A housing under a robot's wrist holds the gear and bearing that turn the tool. Heights are from the wrist's sole, up positive.

- Wrist: bore 122 mm; sole land 184 mm across; sixteen M6 threads on a 166 mm circle.
- Gear ring: 110 mm across, twelve M5 screws on a 100 mm circle, seated at +55. Its turning cup, 81 mm across, hangs to +31.
- Output bearing: 55 × 120 × 15 mm, upper face at -31, eight M5 screws from below on a 105 mm circle.
- Between them turns a 52 mm shaft with a lip seal 52 × 72 × 8, directly above the bearing.
- The turning tool flange begins at -50.
- Old grease must be let out just above the seal.
- Payload 25 kg; peak torque 143 N m. It hangs at the arm's end, so mass counts.
- Dust and oil mist; 200 a year.

Every interface is round and on one axis, so the housing is turned. Hollow 6061-T6 bar keeps it light at the arm's end and saves drilling out the core. Much metal still goes to chips: 108 mm of bar, 182 mm across with a 64 mm hole, weighs 6.6 kg, and the housing 2.5 kg.

It is 108 mm high. A spigot of 121.9 mm locates it in the wrist, and a flange 182 mm across and 10 mm thick takes the sixteen screws. Below that the body is 152 mm across, which leaves 16 mm of wall round the bearing. It ends at -48, 2 mm above the turning flange.

From below come the 120 mm bearing seat and the 72 mm seal seat. From above come a 110 mm register for the gear ring, 5 mm deep, and an 86 mm chamber that clears the 81 mm cup. M5 threads are cut 12 mm deep for the ring and 13 mm for the bearing. At 143 N m the ring's screw circle carries 143 / 0.05 = 2.9 kN, shared by twelve screws.

A 5 mm way leads from the chamber's floor to an M10 × 1 plug in the side, below the flange, where a key reaches it.

CAD program (CadQuery, mm):

```python
"""J4 housing, round the axis that turns the tool. Z is up from the wrist pivot, which lies 50 above the wrist's sole."""

import math
import cadquery as cq

PITCH = {3: 0.5, 4: 0.7, 5: 0.8, 6: 1, 8: 1.25, 10: 1.5, 12: 1.75, 16: 2, 20: 2.5}
SLIP = 0.1
CLEAR = {3: 3.4, 4: 4.5, 5: 5.5, 6: 6.6, 8: 9, 10: 11, 12: 13.5, 16: 18}


def contour(z, *steps, lead=0.5, inside=False):
    """Points (r, z) upward from z along steps (diameter, top), with a lead-in chamfer on each outer corner."""
    points, out = [], -1 if inside else 1
    for k, (d, top) in enumerate(steps):
        r = d / 2
        below, above = (not 0 <= j < len(steps) or out * (d - steps[j][0]) > 3 * lead for j in (k - 1, k + 1))
        points += [(r - out * lead, z), (r, z + lead)] if below else [(r, z)]
        points += [(r, top - lead), (r - out * lead, top)] if above else [(r, top)]
        z = top
    return points


def spun(outside, inside):
    """A turned body between an outer and an inner contour."""
    return cq.Workplane("XZ").polyline(outside + inside[::-1]).close().revolve(360, (0, 0, 0), (0, 1, 0))


def drilled(face, d, depth):
    return face.circle(d / 2).extrude(-depth)


def tapped(face, d, depth, pitch):
    """Drawn at the thread's size, then the core hole."""
    return drilled(face, d, depth).union(drilled(face, d - pitch, depth + 2 * pitch))


def facing(z):
    return cq.Workplane("XY", origin=(0, 0, z))


def under(z):
    """A face that looks toward -Z; its own Y runs the other way."""
    return cq.Workplane(cq.Plane((0, 0, z), (1, 0, 0), (0, 0, -1)))


def radial(r, angle, z):
    """A place on a drum; its Z points away from the axis."""
    x, y = math.cos(math.radians(angle)), math.sin(math.radians(angle))
    return cq.Workplane(cq.Plane((r * x, r * y, z), (0, 0, -1), (x, y, 0)))


WRIST_SOLE = -50
J4_D, J4_PCD = 122, 166
SPLINE_Z = 5
SPLINE_D = 110
SPLINE_PCD = 100
ROLLER_Z = -96
ROLLER_OD = 120
ROLLER_W = 15
ROLLER_PCD = 105
J4_FLANGE_T = 10
J4_BOTTOM = -98
J4_OUT = contour(
    J4_BOTTOM,
    (152, WRIST_SOLE - J4_FLANGE_T),
    (182, WRIST_SOLE),
    (J4_D - SLIP, SPLINE_Z + 5),
    lead=1,
)
J4_SEAL_Z, J4_SEAL_OD = ROLLER_Z + ROLLER_W + 2, 72  # a shaft seal over the bearing is the floor of the grease chamber
J4_IN = contour(
    J4_BOTTOM,
    (ROLLER_OD, ROLLER_Z + ROLLER_W),
    (92, J4_SEAL_Z),
    (J4_SEAL_OD, J4_SEAL_Z + 8),
    (64, J4_SEAL_Z + 10),
    (86, SPLINE_Z),
    (SPLINE_D, SPLINE_Z + 5),
    inside=True,
)

flange_holes = drilled(
    under(WRIST_SOLE - J4_FLANGE_T).polarArray(J4_PCD / 2, 11.25, 360, 16), CLEAR[6], J4_FLANGE_T
)
roller_screws = tapped(under(ROLLER_Z + ROLLER_W).polarArray(ROLLER_PCD / 2, 0, 360, 8), 5, 13, PITCH[5])
spline_screws = tapped(facing(SPLINE_Z).polarArray(SPLINE_PCD / 2, 15, 360, 12), 5, 12, PITCH[5])

# grease plugs, DIN 906 M10 x 1
plug = tapped(radial(76, 112.5, J4_SEAL_Z + 13), 10, 12, 1)  # old grease leaves just over the seal
way = drilled(radial(76, 112.5, J4_SEAL_Z + 13), 5, 36)

# one of two spots that line up when an axis is at zero, for setting its encoder
mark = drilled(radial(76, 0, J4_BOTTOM + 6), 4, 3)

housing = (
    spun(J4_OUT, J4_IN)
    .cut(flange_holes)
    .cut(roller_screws)
    .cut(spline_screws)
    .cut(plug)
    .cut(way)
    .cut(mark)
)

result = housing
```
